Job: carry the idler that tensions a robot's rubber track, and let a mechanic shift it.

The idler turns on a round aluminium post, 22 mm thick, that stands square to the hull's side. Take the post's axis in its normal place as the datum. The hull has two M6 threads, level with it, 42 mm to each side. From there the post must be able to move 22 mm down, to tighten the track, and 6 mm up.

The track presses the idler upward. Count on 300 N, acting 43 mm out from the hull's side, at any setting.

The track's edge runs 8 mm from the hull's side, and passes below the M6 screws. Mud and stones get everywhere. Two a robot, 60 a year.

The idler needs a base that slides on the hull and clamps anywhere. A flat plate does it: 104 × 49 mm, cut by laser from 6 mm 6061-T6, which leaves 2 mm to the track's edge.

Two upright slots, 6.6 mm wide, run from 6 mm below the post's axis to 22 mm above it. Pushing the plate down therefore tightens the track, and the post has its full 22 mm of travel. Between them a 22.2 mm hole takes the post, which is welded in.

The load tilts the plate with 300 N × 43 mm = 13 N·m, and its upper edge bears on the hull. With the plate fully down that edge is only 9 mm above the screws, so they share 13 / 0.009 = 1.4 kN, which is light for two M6. The upper edge dips in the middle, and the corners are rounded.

The model, in build123d:

```python
"""Idler slide, drawn lying on the hull's side: the post's axis is at the origin, Y is up on the robot, and Z, the program's UP, points out from the hull."""

from math import acos, asin, atan2, cos, hypot, sin
from types import SimpleNamespace as Sizes
from build123d import *

UP = (0, 0, 1)


def grid(xs, ys):
    return [(x, y) for x in xs for y in ys]


CLEAR = {3: 3.4, 4: 4.5, 5: 5.5, 6: 6.6, 8: 9.0}  # ISO 273 medium
IDLER = Sizes(z=206.6, radius=33, width=68, hollow=50, slide=(-6, 22), plate=(52, -18, 31, 6), waist=18, screw_x=42)  # z is the post's normal height over the ground, at which the track's loop is as long as its 28 teeth of 52 mm pitch
TRACK_ROLLER = Sizes(xs=(-55, 55), radius=37, hollow=29, post=22, weld_chamfer=2, rail=(100, 72, 90, 6), window=(60, 24))
IDLER_SCREWS = grid((-IDLER.screw_x, IDLER.screw_x), (IDLER.z,))


def tangent_path(circles):
    """Lines and arcs that run counterclockwise round circles (x, y, r); a negative r is passed on its other side, r = 0 is a corner."""
    runs = []
    for (x0, y0, r0), (x1, y1, r1) in zip(circles, circles[1:] + circles[:1]):
        way = atan2(y1 - y0, x1 - x0) + asin((r0 - r1) / hypot(x1 - x0, y1 - y0))
        out = Vector(sin(way), -cos(way))
        runs.append((Vector(x0, y0) + out * r0, Vector(x1, y1) + out * r1))
    edges = []
    for (start, end), (following, _) in zip(runs, runs[1:] + runs[:1]):
        edges.append(Edge.make_line(start, end))
        if (following - end).length > 1e-6:
            edges.append(Edge.make_tangent_arc(end, end - start, following))
    return edges


def round_circles(*circles):
    return Face(Wire(tangent_path(list(circles))))


def outline(points, radius=0.0):
    """A polygon with rounded corners; a point (x, y, r) has a radius of its own."""
    if sum(a[0] * b[1] - a[1] * b[0] for a, b in zip(points, points[1:] + points[:1])) < 0:
        points = points[::-1]
    circles = []
    for before, here, after in zip(points[-1:] + points[:-1], points, points[1:] + points[:1]):
        r, corner = here[2] if len(here) > 2 else radius, Vector(*here[:2])
        a, b = (Vector(*before[:2]) - corner).normalized(), (Vector(*after[:2]) - corner).normalized()
        centre = corner + (a + b).normalized() * (r / sin(acos(a.dot(b)) / 2))
        circles.append((centre.X, centre.Y, r if b.cross(a).Z > 0 else -r))
    return round_circles(*circles)


def slot(start, end, width):
    return round_circles((*start, width / 2), (*end, width / 2))


def pad(sketch, start, end, plane=Plane.XY, mode=Mode.ADD):
    """Extrudes a sketch from one level of a plane to another."""
    extrude(plane.offset(start) * sketch, amount=end - start, dir=plane.z_dir, mode=mode)


def pocket(sketch, start, end, plane=Plane.XY):
    pad(sketch, start, end, plane, Mode.SUBTRACT)


def half_section(points):
    return Face(Wire.make_polygon([(r, 0, z) for r, z in points]))


def holes(points, into, d, depth, kind="drill", through=True, sink=0.0, pitch=0.0, pointed=False):
    """Holes of one size: drilled, tapped (drawn at the thread's major diameter), a "fit" that is reamed or bored, or a "flat" recess."""
    r, mouth = d / 2, max(sink - d, 0) / 2
    section = [(0, 0), (r + mouth, 0), (r, -mouth), (r, -depth)] if mouth else [(0, 0), (r, 0), (r, -depth)]
    if through or kind in ("fit", "flat") and not pointed:
        section += [(0, -depth)]
    elif kind == "tap":
        core, bottom = (d - pitch) / 2, -depth - 2 * pitch
        section += [(core, -depth), (core, bottom), (0, bottom - 0.6 * core)]
    else:
        section += [(0, -depth - 0.6 * r)]
    cutter = Solid.revolve(half_section(section), 360, Axis.Z)
    add([Plane(p, z_dir=-Vector(into)) * cutter for p in points], mode=Mode.SUBTRACT)


half, bottom, top, thick = IDLER.plate
with BuildPart() as slide:
    pad(outline([(-half, bottom), (half, bottom), (half, top), (half - 20, top), (0, IDLER.waist), (20 - half, top), (-half, top)], 8), 0, thick)
    for x, _ in IDLER_SCREWS:
        pocket(slot(*[(x, z) for z in IDLER.slide], CLEAR[6]), 0, thick)
    holes([(0, 0, 0)], UP, TRACK_ROLLER.post + 0.2, thick)

result = slide.part
```
